At each end of the cart a box frame hangs from the bed, down to 76 mm above the floor. Its posts need tying together across the cart at the bottom.

The posts are 50 mm square tube, and the facing sides of a pair are 1,114 mm apart. The tie's underside must be level with the posts' feet. On the inner pair, two upright stays are welded to the tie's face, 100 mm either side of the middle. Skins cover the outer pair but are screwed to the posts only.

It carries no payload. Allow for someone standing on it during service: 1 kN at the middle. Welded, then powder coated, for indoor use. The whole cart has a mass limit, so don't spend steel here.

Nothing screws into this tie, so its wall need not hold a thread and can be thin. I choose 50 x 50 x 2 mm tube in S235. The outside matches the posts, so the ends are plainly butted, and the feet line up at the bottom. Only the top edge takes a fillet weld; the bottom edge is a flush seam. The posts' corners are rounded to 10 mm, so the tie's side walls end short of them, by 4 mm at the wall's inside and 10 mm at its outside. Weld metal must fill these gaps, built up from the post's 5 mm wall so that the thin one doesn't burn away.

A person at mid-span gives 1 kN x 1,114 / 4 = 0.28 kN m. The section has about 5.7 cm3, so the stress is 49 MPa even if the welded ends are taken as hinges. One sill weighs 3.3 kg; in a 5 mm wall it would weigh 7.3, for no gain.

The piece is sawn square at 1,114 mm. Its only other feature is a 6.5 mm vent in the underside, since the posts close both ends.

CAD program (build123d, mm):

```python
"""Cross sill."""

from functools import cache
from build123d import *

BED_W = 1220
SKIN_T = 3
PANEL_SCREW = 5  # M5 for deck, skins and cable clips: a tapped wall is one diameter thick
RAIL = (50, 50, 5, 10)  # tubes: wide, high, wall, corner radius
SILL = (50, 50, 2, 4)
FRAME_Y = BED_W / 2 - SKIN_T
RAIL_W = RAIL[0]
RAIL_Y = FRAME_Y - RAIL_W / 2
VENT_D = 6.5


def holes(diameter, points, plane=Plane.XY, depth=None):
    """Drills the piece being built at points of a plane."""
    with Locations(*[plane.location * Pos(*p) for p in points]):
        Hole(diameter / 2, depth)


def tube(section, length, top=(), side=(), vent=False):
    """Rectangular tube along x, tapped at (x, y) in its top and at (x, z) in its -y side. One that is welded shut has a vent."""
    wide, high, wall, radius = section
    with BuildPart() as part:
        with BuildSketch(Plane.YZ):
            RectangleRounded(wide, high, radius)
            RectangleRounded(wide - 2 * wall, high - 2 * wall, radius - wall, mode=Mode.SUBTRACT)
        extrude(amount=length / 2, both=True)
        if top:
            holes(PANEL_SCREW, top, Plane.XY.offset(high / 2), wall + 1)
        if side:
            holes(PANEL_SCREW, side, Plane.XZ.offset(wide / 2), wall + 1)
        if vent:
            holes(VENT_D, [(0, 0)], Plane.XY.offset(-high / 2), wall + 1)
    return part.part


@cache
def make_cross_sill():
    return tube(SILL, 2 * RAIL_Y - RAIL_W, vent=True)


result = make_cross_sill()
```
